The front end of a gripper's housing needs a cover over its circuit board. Seen from outside: across and up from the middle of the lower edge, and out from the housing's end face, in mm.

- Housing end: 32 x 64, M2 threads at (±10, 2.4) and (0, 61.6), holes 2.1 x 2 deep at (0, 2.4) and (13.6, 56).
- Board parts stand out to 3.1.
- A worm with a key socket ends at (-7.5, 55), 1 inside. A 1.5 mm key must reach it through an opening that an M3 x 6 countersunk screw closes.
- Light pipe, 2 x 7 with a 2.8 head, at (4.8, 45).
- Cable gland, M10, at (0, 21.3), with a 12 mm hexagon, 1.5 thick, inside. It must not turn. Its nut, 15.5 across its round ends, is tightened against the cover's outer face.
- Label foil 24.6 x 30.5 x 0.25, from 28.1 up.

IP40, indoors, often knocked. Stay within 10 of the housing. 3,000 a year.

Bosses, pegs and ribs on one shell call for moulding, and PA6-GF30 takes knocks and holds a tapped thread. The shell is 6.5 mm deep with 1.5 mm walls and 0.6 degrees of draft. That leaves 5 mm inside, 1.9 mm above the board's parts.

Two 1.9 mm pegs locate it, and three countersunk M2 screws pull it on through bosses that merge with the rim. The release opening has its own 6.4 mm boss, which reaches almost to the housing. It guides the key and gives the M3 plug about 4 mm of thread, tapped after moulding. A second boss carries the light pipe.

Two ribs stand 0.1 mm off the gland's hexagon and keep it from turning while its nut is tightened. The foil lies in a recess 0.35 mm deep, so knocks don't catch its edges. Nor does the gland's nut: its round ends reach up to 29.05 mm, and in a recess only as deep as the foil they would drag over its lowest 0.95 mm as the nut is tightened. Here the foil lies 0.1 mm below the face that the nut bears on, and 1.15 mm of wall is left behind it. The floor's corners at the walls and at the screws' and pegs' bosses are rounded to 0.4 mm for the flow. The roots of the release boss and the light pipe's boss are drawn sharp, and need the same radius in the mould. The ribs' roots stay sharp, because the hexagon lies on the floor right beside them.

CAD program (CadQuery, mm):

```python
"""Front cover."""

import math
import cadquery as cq

WIDTH = 32
HOUSING_H = 64
COVER_T = 6.5
LEAD_IN = 0.3  # chamfer at the pegs' tips
COVER_SCREWS = [(-10, 2.4), (10, 2.4), (0, 61.6)]  # across, up
COVER_PEGS = [(0, 2.4), (-13.6, 56)]  # across as seen from inside, up
PEG_D = 1.9
PEG_L = 1.5
WORM_AT = (7.5, 55)  # across as seen from inside, up: behind the release plug
M2_CLEAR, M2_HEAD, M2_SINK = 2.2, 3.8, 4.4  # ISO 14581: the head, and its countersink
WALL, DRAFT, BOSS_D, CORNER_R = 1.5, 0.6, 4.6, 0.4
COVER_FLOOR = COVER_T - WALL
LABEL_W = 24.8
LABEL_FROM = 28
LABEL_TO = 58.7
LABEL_R = 1
FOIL_T = 0.25
LABEL_DEPTH = FOIL_T + 0.1  # the gland's nut turns over the foil's lower edge
RELEASE_AT = (-WORM_AT[0], WORM_AT[1])
RELEASE_RING = 6.3
RELEASE_BOSS, RELEASE_BOSS_FROM = 6.4, 0.5
LAMP_AT = (4.8, 45)
PIPE_D = 2
PIPE_HEAD = (2.8, 0.5)
CABLE_Z = 21.3
GLAND_THREAD = 10
GLAND_AF = 12
GLAND_FLANGE = 1.5


def turned(points):
    """A solid of revolution about Z from (diameter, z) corners."""
    return (
        cq.Workplane("XZ")
        .polyline([(d / 2, z) for d, z in points])
        .close()
        .revolve(360, (0, 0, 0), (0, 1, 0))
    )


def countersunk(d, sink, depth, mouth=None):
    """A 90 degree countersink; near an edge its cone ends in a narrower, straight mouth."""
    rim = [(mouth, 0), (mouth, (mouth - sink) / 2)] if mouth else [(sink, 0)]
    return turned([(0, 0), *rim, (d, (d - sink) / 2), (d, -depth), (0, -depth)])


def cover_outside():
    outline = cq.Sketch().rect(WIDTH, HOUSING_H).vertices().fillet(0.4).reset()
    return (
        cq.Workplane("XY", origin=(0, HOUSING_H / 2, 0))
        .placeSketch(outline)
        .extrude(COVER_T, taper=DRAFT)
    )


def cover_room(side):
    """The hollow of a cover, round the bosses of its screws and pegs."""
    inner_w, inner_h = WIDTH - 2 * WALL, HOUSING_H - 2 * WALL
    bosses = [(u, v + math.copysign(BOSS_D / 2, v - HOUSING_H / 2)) for u, v in COVER_SCREWS]
    outline = (
        cq.Sketch()
        .push([(0, HOUSING_H / 2)])
        .rect(inner_w, inner_h)
        .reset()
        .vertices()
        .fillet(1)
        .reset()
        .push(bosses)
        .rect(BOSS_D, 2 * BOSS_D, mode="s")
        .reset()
        # the bosses' inner corners
        .vertices(cq.selectors.BoxSelector((-13, 4, -1), (13, 60, 1)))
        .fillet(BOSS_D / 2 - 0.3)
        .reset()
        .push([(side * y, z) for y, z in COVER_PEGS])
        .rect(PEG_D + 0.6, PEG_D + 0.6, mode="s")
        .reset()
    )
    return (
        cq.Workplane("XY")
        .placeSketch(outline)
        .extrude(COVER_FLOOR, taper=DRAFT)
        .faces(">Z")
        .edges()
        .fillet(CORNER_R)
    )


def cover_shell(side):
    shell = cover_outside().cut(cover_room(side))
    peg = turned([(0, 0), (PEG_D, 0), (PEG_D, LEAD_IN - PEG_L), (PEG_D - 2 * LEAD_IN, -PEG_L), (0, -PEG_L)])
    for y, z in COVER_PEGS:
        shell = shell.union(peg.translate((side * y, z, 0)))
    screw = countersunk(M2_CLEAR, M2_SINK, COVER_T, M2_HEAD + 0.2)
    for u, v in COVER_SCREWS:
        shell = shell.cut(screw.translate((u, v, COVER_T)))
    return shell


RELEASE_FACE = COVER_T - LABEL_DEPTH
release_bore = 3

label = (
    cq.Workplane("XY", origin=(0, (LABEL_FROM + LABEL_TO) / 2, COVER_T))
    .rect(LABEL_W, LABEL_TO - LABEL_FROM)
    .extrude(-LABEL_DEPTH)
    .edges("|Z")
    .fillet(LABEL_R)
)
cover = cover_shell(-1).cut(label)

# Bosses for the release plug and the light pipe, and two ribs that hold the gland's hexagon
for at, d, start in ((RELEASE_AT, RELEASE_BOSS, RELEASE_BOSS_FROM), (LAMP_AT, PIPE_D + 2.2, 2.2)):
    tip_d = d - 2 * (COVER_FLOOR - start) * math.tan(math.radians(DRAFT))
    boss = turned([(0, start), (tip_d, start), (d, COVER_FLOOR), (0, COVER_FLOOR)])
    cover = cover.union(boss.translate((*at, 0)))
ribs = (
    cq.Workplane("XY", origin=(0, CABLE_Z, COVER_FLOOR))
    .pushPoints([(0, side * (GLAND_AF / 2 + 0.6)) for side in (-1, 1)])
    .rect(GLAND_AF / 2, 1)
    .extrude(-GLAND_FLANGE)
)
cover = cover.union(ribs)

release = countersunk(release_bore, RELEASE_RING, COVER_T)  # M3
cover = cover.cut(release.translate((*RELEASE_AT, RELEASE_FACE)))
cover = (
    cover.copyWorkplane(cq.Workplane("XY", origin=(0, 0, RELEASE_FACE)))
    .pushPoints([LAMP_AT])
    .cboreHole(PIPE_D + 0.2, PIPE_HEAD[0] + 0.2, PIPE_HEAD[1] + 0.1)
    .copyWorkplane(cq.Workplane("XY", origin=(0, 0, COVER_T)))
    .pushPoints([(0, CABLE_Z)])
    .hole(GLAND_THREAD + 0.2)
)

result = cover
```
